In a 480Y/277 V panelboard the neutral's cable lug stands 27.5 mm from the nearest phase's, and an insulating part is wanted between them so that a stray strand can't bridge the gap. From the middle of the neutral lug's two bolts, with y toward the feeder and heights from the board below, the facing sides are at x = -55 and -82.5 mm, from y = -16 to 48 and up to 63.7 high; the part is held in the 1.3 mm between that board and the neutral's copper plate, where four brass heads 28 mm across stand at x = ±22.225, y = 0 and -76.5. Nuts on 29 mm washers must still fit under the plate at x = ±22.225, y = 44.45, a cover lies 102 mm above the board, the copper may run 65 K above room air, and we build 2,000 panels a year with one in each.

A thin floor to hold the part and an upright wall to do the insulating make an L, folded from one sheet. Aramid paper stands the heat of the copper and creases cleanly. At 0.76 mm it fits the 1.3 mm gap, and a steel-rule die cuts outline and holes together.

The wall stands near the middle of the gap, about 13 mm from each lug. It is 88 mm high, 24.3 above the lugs, so the way over it is about 2 × √(13.4² + 24.3²) = 55.5 mm instead of 27.5. It is 218 mm long and runs past the lugs at both ends.

Four 28.4 mm holes drop over the brass heads and locate the sheet, so it needs no fixing of its own. Beyond y = 27 the floor is cut away to leave room for the nuts. Only a 22 mm strip runs on beside the wall, to keep the fold stiff there.

The part in build123d (millimetres):

```python
"""Neutral shield. L-shaped sheet, trapped between the brace and the neutral plate; its wall parts the neutral from the nearest phase."""

from build123d import *

PAPER_T = 0.76
PAD_Y = 340
NEMA_PITCH = 1.75 * IN
NEUTRAL_X = 206
NEUTRAL_BASE_Y = 263.5
INSERT_HEAD_D = 28
BRACE_PLAY = 0.4
BRACE_FAR = 27
SHEET_START, SHEET_END, SHEET_CORNER, CREASE = 207, 425, 8, 1.5
SHEET_BESIDE = 66
SHIELD_X = 137
PHASE_BARRIER_H = 88
PAPER_RIM = 22


def across(axis, at):
    """The sketch plane square to an axis: y and z for "x", x and z for "y", x and y for "z"."""
    return {"x": Plane.YZ.offset(at), "y": Plane.XZ.offset(-at), "z": Plane.XY.offset(at)}[axis]


def outline(corners):
    """A closed sketch; a corner's third number is its radius."""
    with BuildSketch(mode=Mode.PRIVATE) as shape:
        Polygon(*[corner[:2] for corner in corners], align=None)
        for u, v, radius in [corner for corner in corners if len(corner) == 3]:
            fillet(shape.vertices().sort_by_distance((u, v, 0))[0], radius)
    return shape.sketch


def prism(axis, start, end, corners, mode=Mode.ADD):
    """Extrudes an outline along an axis."""
    extrude(across(axis, start) * outline(corners), end - start, dir=[float(axis == name) for name in "xyz"], mode=mode)


def oblong(u0, u1, v0, v1, *radius):
    """The corners of a rectangle between two pairs of edges."""
    return [(u0, v0, *radius), (u1, v0, *radius), (u1, v1, *radius), (u0, v1, *radius)]


def fold(axis, start, end, line, t, radius=None):
    """Adds sheet that is bent about an axis. The line follows one face, with the metal on its left."""
    radius = radius or t
    points = [Vector(p) for p in line]
    ways = [(b - a).normalized() for a, b in zip(points, points[1:])]
    face, back = [], []
    for p, before, after in zip(points, ways[:1] + ways, ways + ways[-1:]):
        q = p + Vector(0, 0, 1).cross(before + after) * (t / (1 + before.dot(after)))
        turn = before.cross(after).Z
        radii = ([radius + t], [radius]) if turn > 0 else ([radius], [radius + t]) if turn < 0 else ([], [])
        face.append((p.X, p.Y, *radii[0]))
        back.append((q.X, q.Y, *radii[1]))
    prism(axis, start, end, face + back[::-1])


def holes(axis, start, end, points, d):
    """Cuts round holes along an axis."""
    with BuildSketch(across(axis, start), mode=Mode.PRIVATE) as circles:
        with Locations(*points):
            Circle(d / 2)
    extrude(circles.sketch, end - start, dir=[float(axis == name) for name in "xyz"], mode=Mode.SUBTRACT)


def nema_holes(x, y):
    """One row of a NEMA pad, across the run of a strap."""
    return [(x - NEMA_PITCH / 2, y), (x + NEMA_PITCH / 2, y)]


def nut_room(left, right):
    """Cuts a barrier's floor back to the brace, so that bolts, washers and nuts fit the second row of a NEMA pad."""
    prism("z", 0, PAPER_T, oblong(left, right, BRACE_FAR, SHEET_END - PAD_Y + 2 * SHEET_CORNER, SHEET_CORNER), Mode.SUBTRACT)


wall = SHIELD_X - NEUTRAL_X
with BuildPart() as shield:
    fold("y", SHEET_START - PAD_Y, SHEET_END - PAD_Y, [(wall, PHASE_BARRIER_H), (wall, 0), (SHEET_BESIDE, 0)], PAPER_T, CREASE)
    nut_room(wall + PAPER_RIM, 2 * SHEET_BESIDE)
    fillet(shield.edges().filter_by(Axis.X).group_by(Axis.Z)[-1] + shield.edges().filter_by(Axis.Z).group_by(Axis.X)[-1], SHEET_CORNER)
    holes("z", 0, PAPER_T, nema_holes(0, 0) + nema_holes(0, NEUTRAL_BASE_Y - PAD_Y), INSERT_HEAD_D + BRACE_PLAY)

result = shield.part
```
